Design one adapter from 9.52 x 0.75 mm stainless tube to a 1/4-18 NPT male thread. It serves three places on a laboratory bath, the two hose ports and the drain, so we need 9,000 a year.

At the ports it starts against the outside of a thin wall, and the tube reaches 8 mm into it. It runs out midway through a gap 15 mm high, between a hot plate and the floor of the control head. The plate ends 2 mm behind the wall, the floor 15 mm behind it. A spanner must be able to hold the adapter while a hose or cap is tightened.

At the drain, a 1.5 mm plate with a hexagonal hole 17.4 mm across flats takes the spanner's torque. The plate's inner face lies 20 mm from the adapter's tube end.

The joint to the tube must be permanent and tight. Water, water-glycol or silicone oil passes at -25 to 150 °C, up to 0.5 bar and 10 L/min.

The thread and the spanner flats point to hexagon bar, 17 mm across flats, turned in stainless 304 so that it can be welded to the tube and resists the liquids.

A round neck comes first, 13 mm in diameter and 16 mm long. It has 1 mm of clearance above and below in the 15 mm gap, where the hexagon would not fit. The hexagon starts 1 mm beyond the head's floor. It is 8 mm long, from 16 to 24 mm, so the drain's plate at 20 mm grips it near the middle with 0.4 mm of play across the flats.

The tube enters a 9.6 mm socket, 8 mm deep, and stops on the step to the 7.5 mm bore. The wall round the socket is 1.7 mm, enough to weld. At 10 L/min the bore runs at 167 cm³/s / 0.442 cm² = 3.8 m/s.

A relief 11.4 mm in diameter and 3 mm long lets the threading tool run out before the hexagon. The whole piece is 39 mm long.

The model, in build123d:

```python
"""Fitting."""

from build123d import *

SOCKET = 8
NPT_D = 13.7
NPT_L = 15
NPT_TAPER_L = 7
NPT_NOSE_D = NPT_D - (NPT_TAPER_L - 1) / 16
NECK_D, NECK_L, HEX_AF, HEX_L, FITTING_BORE, RELIEF = 13, 16, 17, 8, 7.5, (11.4, 3)
PIPE_HOLE = 9.6
ABOVE = (Align.CENTER, Align.CENTER, Align.MIN)
CUT = Mode.SUBTRACT


def turned(*profile):
    """A round piece from its (radius, z) outline."""
    with BuildPart() as piece:
        with BuildSketch(Plane.XZ):
            Polygon(*profile, align=None)
        revolve(axis=Axis.Z)
    return piece.part


def hexagon(flats, z, h):
    with BuildPart() as prism:
        with BuildSketch(Plane.XY.offset(z)):
            RegularPolygon(flats / 2, 6, major_radius=False)
        extrude(amount=h)
    return prism.part


shoulder, tip, nose = NECK_L + HEX_L, NECK_L + HEX_L + NPT_L, NPT_NOSE_D / 2
with BuildPart() as fitting:
    Cylinder(NECK_D / 2, NECK_L, align=ABOVE)
    add(hexagon(HEX_AF, NECK_L, HEX_L))
    add(turned((0, shoulder), (RELIEF[0] / 2, shoulder), (RELIEF[0] / 2, shoulder + RELIEF[1]), (NPT_D / 2, shoulder + RELIEF[1]),
               (NPT_D / 2, tip - NPT_TAPER_L), (nose, tip - 1), (nose - 1, tip), (0, tip)))
    Hole(FITTING_BORE / 2)
    Cylinder(PIPE_HOLE / 2, SOCKET, align=ABOVE, mode=CUT)

result = fitting.part
```
